The lower-leg rails of a splint telescope: an Ø18 rail slides in an Ø22 × 1.8 stainless tube with a bore of 18.4. Screws through the tube's wall lock the length on one side and limit the travel on the other. The wall alone cannot hold their threads, and this part must do so at each screw.

Distances are from the tube's axis.
- Locking screw: M6, turned by hand, its tip pressing into notches in the rail. When tight, its knob begins at 28.5.
- Limit screw: M6 × 12 with a dog point, its tip at 8. It must not stand out, since it faces the leg.
- Force on a screw's tip, along the rail: 147 N.
- Apart from the tube and the screws, nothing may touch the sliding rail.
- Permanently fixed, easy to wipe, 1,600 a year.

A 1.8 mm wall gives an M6 screw less than two threads. This small turned part has ten: an Ø12 body 9 mm high, with a 1.5 mm spigot, threaded right through. The screws' points carry no thread up to about 11, so each screw fills at most nine of them.

The height comes from the limit screw. Its tip at 8 and its length of 12 put its outer end at 20, and the boss, standing on the tube at 11, also ends at 20. The screw sits flush. The knob on the other side begins at 28.5, so it never lands on the boss.

The Ø9 spigot drops into a hole in the tube and centres the thread before welding. It is shorter than the wall, so its tip stays clear of the sliding rail: by 0.5 mm with the rail centred, and still by 0.3 mm at the limit screw's boss when the locking screw presses the rail over to that side. The boss's flat foot leaves a wedge against the round tube, which the weld fills. I use the tube's own grade of stainless, so both weld and polish as one. The outer edge has a 0.5 mm chamfer.

CAD program (CadQuery, mm):

```python
"""Clamp boss. Its foot lies on z = 0, which is 11 from the tube's axis; z points away from the tube."""

import cadquery as cq

BOSS_D = 12
BOSS_H = 9
BOSS_SPIGOT = (9, 1.5)

r, low = BOSS_SPIGOT[0] / 2, -BOSS_SPIGOT[1]

# half section, as (radius, z), turned about z
result = (
    cq.Workplane("XZ")
    .polyline([
        (3, low),
        (r, low),
        (r, 0),
        (BOSS_D / 2, 0),
        (BOSS_D / 2, BOSS_H - 0.5),
        (BOSS_D / 2 - 0.5, BOSS_H),
        (3, BOSS_H),
    ])
    .close()
    .revolve(360, (0, 0, 0), (0, 1, 0))
)
```
